Tool heads stand on columns on an aluminium deck. Two of these parts, one on each side, hold a column upright and let it be set in and out.

- Datum: the line where the column's 80 mm wide face meets the deck.
- The face has two upright slots, 20 mm each side of its middle, which take M6 nuts at any height. It is free up to 190 mm.
- The deck has M8 threads 20 mm each side of the middle, 40 mm out from the face, with further rows 15 mm nearer and farther.
- The column must be settable by 10 mm each way on any row.
- Load: a jammed tool pushes up with 120 N, 147 mm from the column's middle.
- 160 a year, for a dry hall.

The jam tips the column about the far foot's deck screws, 60 mm behind its middle. The two feet's screws are 120 mm apart, so the near foot is pulled up with 120 x (147 + 60) / 120 = 207 N. With the screws at the far end of their travel, the lever is 50 mm.

Stiffness counts here, since any lift tilts the tool. A steel angle 70 mm wide and 6 mm thick lifts 0.033 mm at 25 MPa; at 3 mm it would lift eight times as much. It is laser-cut, bent once and zinc plated.

Two slots, 9 mm wide with 20 mm between the centres of their ends, give the 10 mm each way. The upright leg is 160 mm high, with its M6 holes at 100 mm. Its upper corners are rounded to 32 mm, those of the flange to 10 mm.

The model, in FreeCAD:

```python
"""Column foot. Origin where the column's face meets the deck; the flange points to +x."""

import math

import FreeCAD as App
import Part
from FreeCAD import Vector

PROFILE = 40
COLUMN_FOOT_T, COLUMN_FOOT_W, COLUMN_FOOT_H, COLUMN_FOOT_L, COLUMN_FOOT_SCREW = 6, 70, 160, 63, 100
SETTING, SETTING_AT, SETTING_STEP = 25, 40, 15  # the feet's slots, over three rows of threads in the deck, let a head be set this far in and out
CLEAR = {3: 3.4, 4: 4.5, 5: 5.5, 6: 6.6, 8: 9}
PX = Vector(1, 0, 0)
BOTH = (-1, 1)


def folded(height, length, width, t):
    """An upright and a flange of sheet of thickness t, bent to an inside radius of t."""
    def at(x, z):
        return Vector(x, -width / 2, z)

    c = 2 * t  # centre of the bend, in x and z
    outer = c - 2 * t * math.sqrt(0.5)
    inner = c - t * math.sqrt(0.5)
    section = Part.Wire([
        Part.LineSegment(at(0, height), at(0, c)).toShape(),
        Part.Arc(at(0, c), at(outer, outer), at(c, 0)).toShape(),
        Part.LineSegment(at(c, 0), at(length, 0)).toShape(),
        Part.LineSegment(at(length, 0), at(length, t)).toShape(),
        Part.LineSegment(at(length, t), at(c, t)).toShape(),
        Part.Arc(at(c, t), at(inner, inner), at(t, c)).toShape(),
        Part.LineSegment(at(t, c), at(t, height)).toShape(),
        Part.LineSegment(at(t, height), at(0, height)).toShape(),
    ])
    return Part.Face(section).extrude(Vector(0, width, 0))


def holes(shape, points, out, d, depth):
    """Holes into the face that looks along out."""
    return shape.cut([Part.makeCylinder(d / 2, depth, p, -out) for p in points])


def slot(x, y, spacing, d, depth):
    """A slot along x, centred on (x, y), with its end centres spacing apart."""
    x0, x1, r = x - spacing / 2, x + spacing / 2, d / 2
    wire = Part.Wire([
        Part.LineSegment(Vector(x0, y - r, 0), Vector(x1, y - r, 0)).toShape(),
        Part.Arc(Vector(x1, y - r, 0), Vector(x1 + r, y, 0), Vector(x1, y + r, 0)).toShape(),
        Part.LineSegment(Vector(x1, y + r, 0), Vector(x0, y + r, 0)).toShape(),
        Part.Arc(Vector(x0, y + r, 0), Vector(x0 - r, y, 0), Vector(x0, y - r, 0)).toShape(),
    ])
    return Part.Face(wire).extrude(Vector(0, 0, depth))


t, a = COLUMN_FOOT_T, COLUMN_FOOT_W / 2
foot = folded(COLUMN_FOOT_H, COLUMN_FOOT_L, COLUMN_FOOT_W, t)
top = [e for e in foot.Edges
       if abs(e.CenterOfMass.z - COLUMN_FOOT_H) < 1e-4 and abs(abs(e.CenterOfMass.y) - a) < 1e-4]
foot = foot.makeFillet(a - 3, top)
end = [e for e in foot.Edges
       if abs(e.CenterOfMass.x - COLUMN_FOOT_L) < 1e-4 and abs(abs(e.CenterOfMass.y) - a) < 1e-4]
foot = foot.makeFillet(10, end)
foot = holes(foot, [Vector(t, k * PROFILE / 2, COLUMN_FOOT_SCREW) for k in BOTH], PX, CLEAR[6], t)
foot = foot.cut([slot(SETTING_AT, k * PROFILE / 2, 2 * (SETTING - SETTING_STEP), CLEAR[8], t) for k in BOTH])

result = foot
Part.show(result)
```
